- Holds the power switch and the battery socket beneath a small walking robot; a single piece is needed.
- Datum, in mm: centre of a Ø60 opening in the flat acrylic deck above. The deck runs 98 rearward of it.
- Place: under the deck, rearward of the opening. Up to 56 rearward of the datum, the rear legs stay 20 clear of the centreline on either side; beyond that they sweep nearer.
- Switch: rocker facing rearward, rim 21 x 15, cut-out 19.2 x 13, snapping into panels up to 2.9 thick. Body and tabs reach 20 behind the rim.
- Socket: XT30, 5.2 x 10.2 and 9.5 long, two corners bevelled, mouth down. Two Ø3 solder cups stand 5 apart on its back.
- Pulling out the plug puts 20 N downward on the socket.
- Four leads, up to Ø2, rise through the opening and need strain relief, for which a 2.5 wide cable tie is at hand.
- Dry rooms only.

One piece with a panel, a pocket and a cable anchor suits printing, and PETG is tough enough for a snap-in switch. It prints with the switch panel on the bed, so the cut-out and the roof need no support.

The body is 37 mm wide, clear of the legs' sweep. Its 37 x 25 mm roof is glued to the deck and ends 1 mm short of the opening. The panel is 2.4 mm thick, within the switch's snap range, and its cut-out is 0.2 mm over the nominal size.

The socket is glued into a pocket with 0.2 mm a side. Its two long flats give 2 x 8.7 x 9.5 = 165 mm², so 20 N makes 0.12 MPa. A shoulder above takes the push when the plug goes in. The pocket ends in a gable, since a flat end would hang over air in the print.

One side wall runs on as an arm beneath the opening. Its notches leave a neck 4 mm high, where the tie holds the leads.

The part in CadQuery (millimetres):

```python
"""Cradle, as it hangs: x = 0 is the centreline, y = 0 the panel's rear face, 56 rearward of the opening's centre, and z = 0 the deck's underside; +y points forward and +z up."""

import math
import cadquery as cq

CRADLE_W = 37
CRADLE_H = 22
CRADLE_WALL = 2.4
ROOF_L, ROOF_T = 25, 2
PRINT_PLAY, LEAD_IN = 0.2, 0.4
TIE_Y, ARM_L, ARM_H, NECK_H = 37, 41.5, 8, 4  # the arm to which the four leads are tied
TIE_W = 2.5
SWITCH_X, SWITCH_Z = -4.5, -11
SWITCH_CUT = (19.2, 13)
XT30_X, XT30_Y, HOLDER_H = 13.3, 9.5, 11
XT30 = (5.2, 10.2)
XT30_KEY = 1.5
XT30_SOCKET_L = 9.5
XT30_PITCH = 5
CUP_D = 3
CUP_L = 3
ON_FLOOR = (True, True, False)

half = CRADLE_W / 2
arm_top, arm_foot = SWITCH_Z + ARM_H / 2, SWITCH_Z - ARM_H / 2
shoulder = XT30_SOCKET_L - CRADLE_H

panel = cq.Workplane(origin=(0, 0, -CRADLE_H)).box(CRADLE_W, CRADLE_WALL, CRADLE_H, centered=(True, False, False))
roof = cq.Workplane(origin=(0, 0, -ROOF_T)).box(CRADLE_W, ROOF_L, ROOF_T, centered=(True, False, False))

# side wall, ending in the arm
side = (
    cq.Workplane("YZ", origin=(-half, 0, 0))
    .polyline([(0, 0), (0, -CRADLE_H), (ROOF_L, -CRADLE_H), (TIE_Y - TIE_W, arm_foot), (ARM_L, arm_foot), (ARM_L, arm_top), (TIE_Y - TIE_W, arm_top), (ROOF_L, 0)])
    .close()
    .extrude(CRADLE_WALL)
)

# notches for the tie
notch_w = TIE_W / 2 + PRINT_PLAY
notch = (
    cq.Workplane("YZ", origin=(-half, TIE_Y, SWITCH_Z))
    .polyline([
        (-notch_w, NECK_H / 2),
        (notch_w, NECK_H / 2),
        (notch_w + ARM_H / 2, NECK_H / 2 + ARM_H / 2),
        (-notch_w - ARM_H / 2, NECK_H / 2 + ARM_H / 2),
    ])
    .close()
    .extrude(CRADLE_WALL)
)
side = side.cut(notch).cut(notch.mirror("XY", (0, 0, SWITCH_Z)))

# the socket's holder
holder = cq.Workplane(origin=(XT30_X, 0, -CRADLE_H)).box(
    2 * (half - XT30_X), XT30_Y + sum(XT30) / 2 + CRADLE_WALL, HOLDER_H, centered=(True, False, False)
)

x, y = XT30[0] / 2 + PRINT_PLAY, XT30[1] / 2 + PRINT_PLAY
key = XT30_KEY + PRINT_PLAY * math.tan(math.radians(30))
pocket = (
    cq.Workplane(origin=(XT30_X, XT30_Y, shoulder))
    .polyline([
        (-x, key - y),
        (key - x, -y),
        (x - key, -y),
        (x, key - y),
        (x, y),
        (0, y + x),  # a gable, which prints without support
        (-x, y),
    ])
    .close()
    .extrude(-XT30_SOCKET_L)
)

cradle = panel.union(roof).union(side).union(holder).cut(pocket)
cradle = cradle.newObject(cradle.faces("<Z").val().innerWires()).edges().chamfer(LEAD_IN)

# way for the solder cups
cups = cq.Workplane(origin=(XT30_X, XT30_Y, shoulder)).box(
    CUP_D + 2 * PRINT_PLAY, XT30_PITCH + CUP_D + 2 * PRINT_PLAY, CUP_L, centered=ON_FLOOR
)
switch = cq.Workplane(origin=(SWITCH_X, 0, SWITCH_Z)).box(
    SWITCH_CUT[0] + PRINT_PLAY, 2 * CRADLE_WALL, SWITCH_CUT[1] + PRINT_PLAY
)
cradle = cradle.cut(cups).cut(switch)
cradle = cradle.faces("<Y").edges().chamfer(LEAD_IN)

result = cradle
```
